Please design the cover of a crawler's watertight electronics housing; three a year. It also carries the foot of a pressing arm.

Datum: centre of the housing's top face, rearward positive.
- The face is 124 × 388 mm outside. A seal cord in it runs along a 101.6 × 379.6 mm rectangle.
- M5 threads: x ±57; y −182, −130, −106, −70, −25, 20, 65, 110, 155, 184.
- Leads and terminals rise 6.7 mm above the face within 42 mm either side and 150 mm fore and aft. A converter case rises 1.4 mm as far forward as −175, 36 mm either side.
- The arm's foot, 126 × 50 mm, sits on top at y −118 and shares the screws at −130 and −106. Its pin, 37 mm above the lid, pulls forward with 450 N.

Inside is dry gas, at most 0.8 bar; outside, sewage.

Gas pressure, the contents' height and the arm's foot shape this cover. I mill it from 10 mm 6061-T6 plate, from both sides, then anodise and paint it. It measures 128 × 392 mm, 2 mm over the housing all round.

A pocket 88 × 326 mm and 7 mm deep clears the leads by 0.3 mm. A 2 mm relief, 360 mm long, clears the converter case. The flat border outside them closes on the cord.

The roof left is 3 mm thick. At 0.8 bar, held along its long edges, it sees 0.5 × 0.08 × (88/3)² = 34 MPa. The gas lifts the lid with 0.08 × 101.6 × 379.6 = 3.1 kN, or 154 N on each of 20 screws.

The foot's four screws pass through the full 10 mm border, so the arm's pull goes straight into the housing. Ahead of the foot the top steps down by 4 mm, with ledges running back along both sides.

CAD program (FreeCAD, mm):

```python
"""Lid."""

import FreeCAD as App
import Part
from FreeCAD import Vector

SIDES = (1, -1)  # left, right
CLEAR = {2: 2.4, 3: 3.4, 4: 4.5, 5: 5.5, 6: 6.6, 8: 9.0}  # ISO 273 medium
BODY_HALF_L = 194
BODY_HALF_W = 62
ROOM_R = 11
LID_T, LID_LIP, LID_STEP, LID_STEP_Y, LID_POCKET = 10, 2, 4, -168, (88, 326, 7)
LID_RELIEF = (LID_POCKET[0], 360, 2)  # over the converter
LID_PAD_HALF_W, LID_PAD_Y, LID_PAD_R = 50, -145, 8  # the ledge runs back along both sides to the arm's foot
LID_SCREW_X, LID_FRONT_Y, LID_SCREW_YS = 57, -182, (-70, -25, 20, 65, 110, 155, 184)
FOOT_Y = -118
FOOT_SCREW = 12
LID_HOLES = [(side * LID_SCREW_X, y) for side in SIDES for y in (LID_FRONT_Y, FOOT_Y - FOOT_SCREW, FOOT_Y + FOOT_SCREW, *LID_SCREW_YS)]


def rounded_box(width, length, height, r, center):
    """A box with rounded upright edges, centred on the middle of its base."""
    box = Part.makeBox(width, length, height, center - Vector(width / 2, length / 2, 0))
    return box.makeFillet(r, [e for e in box.Edges if e.BoundBox.ZLength > height / 2])


def drilled(d, depth, top):
    """A hole that runs down from a point."""
    return Part.makeCylinder(d / 2, depth, top, Vector(0, 0, -1))


lid = rounded_box(2 * (BODY_HALF_W + LID_LIP), 2 * (BODY_HALF_L + LID_LIP), LID_T, 4, Vector(0, 0, 0))

# the low ledge at the front
ledge = Part.makeBox(3 * BODY_HALF_W, BODY_HALF_L, LID_STEP,
                     Vector(-1.5 * BODY_HALF_W, LID_STEP_Y - BODY_HALF_L, LID_T - LID_STEP))
lid = lid.cut(ledge)
for side in SIDES:
    center = Vector(side * (LID_PAD_HALF_W + BODY_HALF_W / 2), LID_PAD_Y - BODY_HALF_W / 2, LID_T - LID_STEP)
    lid = lid.cut(rounded_box(BODY_HALF_W, BODY_HALF_W, LID_STEP, LID_PAD_R, center))

for width, length, depth in (LID_RELIEF, LID_POCKET):
    lid = lid.cut(rounded_box(width, length, depth, ROOM_R, Vector(0, 0, 0)))

lid = lid.cut([drilled(CLEAR[5], LID_T, Vector(x, y, LID_T)) for x, y in LID_HOLES])

result = lid.removeSplitter()
Part.show(result)
```
